A floor robot tips backward when its water tank is full, so it needs ballast at the front: two equal pieces of at least 90 g, one on each side. That makes 400,000 a year.

Datum is the middle of the right-hand place, on its seat, x outward and y forward. The seat is a 10.4 mm boss at (6.3, 6.3) and two small pads at (−10, −8.5) and (9, −8.5). An M3 screw comes up through the boss and reaches 7.5 mm above the seat. The left place is the mirror image.

Room is tight. A rib stands at x = −12.9. A round post, 5.3 mm in radius at the seat and taller than the board, has its axis at (18, −0.5). A motor of 16 mm radius has its axis at (24.8, −23.3), starting 12.7 mm above the seat. A circuit board lies 26 mm above the seat. The robot gets knocked all day and the air can be damp. One part number for both sides, please.

Mass in a small room calls for iron, and at 400,000 a year a plain block pressed from powder and sintered needs no cutting to shape. At 7.1 g/cm³, 25 × 25 × 23 mm gives about 101 g.

The plan is set by the neighbours: the inner side is 0.4 mm from the rib, the outer side is 0.2 mm from the post at the seat, and the rear outer corner passes the motor by about 0.4 mm. The height leaves 3 mm under the board for solder joints.

The plan is square for a reason. The screw sits 6.3 mm off centre both ways, so a quarter turn moves the hole to the mirrored place and one part serves both sides.

Pressing can't form a thread, so the hole is drilled 12 mm deep and tapped M3 for 9.5 mm. The screw enters 7.5 mm and can't bottom. Blackening and oil protect the open pores from damp.

The part in build123d (millimetres):

```python
"""Counterweight."""

from build123d import *

M3 = {"d": 3, "head": (5.6, 2.4), "clear": 3.2}  # ISO 7045
WEIGHT_SIZE = (25, 25, 23)
WEIGHT_HOLE = 6.3
WEIGHT_TAP = 9.5
WEIGHT_DRILL = 12
ADD, CUT = Mode.ADD, Mode.SUBTRACT
UP = (Align.CENTER, Align.CENTER, Align.MIN)


def rod(points, z0, z1, d, mode=ADD, at=Plane.XY):
    cylinder = Solid.make_cylinder(d / 2, abs(z1 - z0), Plane.XY.offset(min(z0, z1)))
    add([at.location * Pos(x, y) * cylinder for x, y in points], mode=mode)


with BuildPart() as weight:
    Box(*WEIGHT_SIZE, align=UP)
    rod([(WEIGHT_HOLE, WEIGHT_HOLE)], 0, WEIGHT_TAP, M3["d"], CUT)
    rod([(WEIGHT_HOLE, WEIGHT_HOLE)], 0, WEIGHT_DRILL, 2.5, CUT)

result = weight.part
```
